Job: close the sides and back of a demolition robot's turret between its floor plate and the heavy shroud above, to keep dust and rubble off valves and hoses. It carries no working load. 150 a year.

Datum is the slew axis at the floor's underside, x rearward.

- Floor: 25.4 mm thick. Its edge is an arc of radius 284.9 behind and flats 272.9 to each side, which run forward to x = -85. The band is fixed to this edge.
- Shroud: begins at z = 264, its outside 290 mm from the axis behind and 278 at the sides.
- Body covers: their round opening has a radius of 302, and the turret turns endlessly in it.
- Valve bank inside, on the right: two of its fixing screws, at x = 135, z = 50 and 114, must be reached with a socket from outside.
- Left side: two M8 screws, at x = 17, z = 175 and x = 187, z = 211.

The front stays open for the arm.

The band only has to shield, so 3.04 mm mild steel is enough, and it welds readily to the floor. It is cut flat by laser with all its holes, then rolled behind and bent where the arc meets the flats, with 5 mm inside radius.

Its inside follows the floor's edge with 0.1 mm of gap, so the floor itself is the welding jig. The outside then lies at 288 mm behind and 276 at the sides. That is 14 mm clear of the covers' opening, 13.2 at the band's front edges, and 2 mm behind the shroud's face. The M8 screws' button heads, 4.4 mm high, reach 292.4 mm from the axis and still clear the opening by 9.6, so nothing catches as it turns.

It is 258 mm high. The lower edge stands 6 mm above the floor's underside, which leaves a step for the weld, and the upper edge meets the shroud at 264. Two 30 mm holes on the right let a socket through to the valve screws. Left open, they would let dust and rubble in right beside the valves, so a push-in rubber plug closes each once the screws are tight. The two plugs are bought with the band, for a 30 mm hole in 3 mm sheet, with heads no more than 5 mm high. These reach 293 mm from the axis and clear the covers' opening by 9. Two 9 mm holes on the left take the M8 screws.

CAD program (CadQuery, mm):

```python
"""Turret band. X and Y count from the slew axis, Y toward the right; Z counts from the ground, so the floor's underside is at Z = 386."""

import math
import cadquery as cq

T3 = 3.04
BEND_R = {T3: 5}  # inside radius of each
CLEAR = {8: 9}

SLEW_X = -110
DECK_Z = 325
RING_HEIGHT = 64
PILOT_DEPTH = 3
FLOOR_Z = DECK_Z + RING_HEIGHT - PILOT_DEPTH
SHROUD_R, SHROUD_Y, SHROUD_FRONT, SHROUD_SEAM = 290, 278, -85, 650
BAND_SCREWS = [(17, 561), (187, 597)]  # on its left side: x, z
ARM_SECTIONS = 6
ARM_VALVE_AT = (-105, 468)
VALVE_SECTION = 38


def shroud_outline(z, inset, t, front=SHROUD_FRONT):
    """Round behind and flat at the sides, with a crease between; inset from the outside of a shroud of thickness t."""
    crease, flat = BEND_R[t] + t, t + 4
    radius, half = SHROUD_R - 2, SHROUD_Y - 2
    x = math.sqrt((radius - crease) ** 2 + flat ** 2 - (half - crease) ** 2)
    # the crease runs from this angle to square with the side
    start = math.atan2(half - crease, x) - math.atan2(flat, radius - crease)
    middle = (start + math.pi / 2) / 2
    r, bend, side = radius - inset, crease - inset, half - inset
    round_x, round_y = r * math.cos(start), r * math.sin(start)
    bend_x, bend_y = x + bend * math.cos(start), half - crease + bend * math.sin(start)
    mid_x, mid_y = x + bend * math.cos(middle), half - crease + bend * math.sin(middle)
    return (
        cq.Workplane("XY", origin=(0, 0, z))
        .moveTo(front, -side)
        .lineTo(x, -side)
        .threePointArc((mid_x, -mid_y), (bend_x, -bend_y))
        .lineTo(round_x, -round_y)
        .threePointArc((r, 0), (round_x, round_y))
        .lineTo(bend_x, bend_y)
        .threePointArc((mid_x, mid_y), (x, side))
        .lineTo(front, side)
        .close()
    )


def on_band(x, z, side):
    """The plane that touches the band's outside."""
    flat, y = SHROUD_Y - 2, math.sqrt((SHROUD_R - 2) ** 2 - x ** 2)
    return cq.Workplane(
        cq.Plane(origin=(x, side * min(y, flat), z), xDir=(0, 0, 1), normal=(x if y < flat else 0, side * y, 0))
    )


part = shroud_outline(FLOOR_Z + 6, 0, T3).extrude(SHROUD_SEAM - FLOOR_Z - 6)
part = part.cut(shroud_outline(FLOOR_Z, T3, T3, SHROUD_FRONT - 1).extrude(SHROUD_SEAM - FLOOR_Z))

valve_x = ARM_VALVE_AT[0] - SLEW_X + ARM_SECTIONS * VALVE_SECTION / 2 + 16
for dz in (-32, 32):  # a socket reaches the valve bank's rear screws through these; rubber plugs then close them
    part = part.cut(on_band(valve_x, ARM_VALVE_AT[1] + dz, 1).circle(30 / 2).extrude(-2 * T3))
for x, z in BAND_SCREWS:
    part = part.cut(on_band(x, z, -1).circle(CLEAR[8] / 2).extrude(-2 * T3))

result = part
```
